One plate carries a driverless truck's electrics, 6 kg in all, and takes their heat into the air of two fans. It stands upright on four M6 spacers, 55 mm off a steel wall, at u ±200 and v 15 and 215 (u from the middle, v up from the lower edge). Each unit has two M5 screws, above and below its middle: traction controller (-272, 115) ±70.5; steering (-160, 115) ±58; pump (-68, 115) ±58; contactor (12, 180) ±38; fuses (12, 57) ±43; safety controller (110, 160) ±58; converter (200, 115) ±53; computer (286, 115) ±88. A relay board has M3 spacers at (112 ± 52, 47 ± 37). The units cover u -332 to 336 and v 5 to 225. 400 a year.

Heat decides the material. Aluminium 5052 spreads it from the controllers over the whole plate, and the 55 mm gap lets the fans' air pass behind as well. It stays bare, so no coat lies between a controller's foot and the metal.

The plate is 680 x 230, which borders the units by 4 to 8 mm. At 6 thick, an M5 thread has 7.5 turns, so every unit screws straight into the plate, and nobody has to hold a nut behind it. The plate weighs 680 x 230 x 6 mm x 2.7 g/cm³ = 2.5 kg, so a fitter can fill it on the bench and hang it in complete.

It is laser-cut with all its holes but the board's four. Their core for M3 is 2.5, under half the plate's thickness and too narrow for a clean laser cut, so they are drilled. Then the plate is tapped: M5 for the units, M3 for the board. The four mounting holes are 6.6, clear for M6. Corners are rounded at 8.

The model, in OpenSCAD:

```openscad
// Panel.

$fn = 96;

CLEAR_6 = 6.6;
PANEL_W = 680;
PANEL_H = 230;
PANEL_T = 6;
PANEL_R = 8;
PANEL_SCREWS = [for (u = [-200, 200], v = [15, PANEL_H - 15]) [u, v]];
UNIT_INSET = 7;
UNITS = [  // middle on the panel, then width, height, depth
    [[-272, 115], [120, 155, 50]],  // Traction controller
    [[-160, 115], [80, 130, 45]],   // Steering controller
    [[-68, 115], [80, 130, 50]],    // Pump controller
    [[12, 180], [56, 90, 60]],      // Contactor
    [[12, 57], [72, 100, 35]],      // Fuse
    [[110, 160], [118, 130, 55]],   // Safety controller
    [[200, 115], [56, 120, 35]],    // Converter
    [[286, 115], [100, 190, 55]],   // Computer
];
BOARD_AT = [112, 47];
BOARD_W = 114;
BOARD_H = 84;
BOARD_HOLES = [for (u = [-1, 1], v = [-1, 1]) [u * (BOARD_W / 2 - 5), v * (BOARD_H / 2 - 5)]];

function unit_screws(size) = [for (s = [1, -1]) [0, s * (size[1] / 2 - UNIT_INSET)]];

module rectangle(x0, x1, y0, y1, radius) {
    offset(r = radius) offset(delta = -radius)
        translate([x0, y0]) square([x1 - x0, y1 - y0]);
}

module holes(points, diameter) {
    for (p = points)
        translate(p) circle(d = diameter);
}

linear_extrude(PANEL_T)
    difference() {
        rectangle(-PANEL_W / 2, PANEL_W / 2, 0, PANEL_H, PANEL_R);
        holes(PANEL_SCREWS, CLEAR_6);
        for (unit = UNITS)
            translate(unit[0]) holes(unit_screws(unit[1]), 5);
        translate(BOARD_AT) holes(BOARD_HOLES, 3);
    }
```
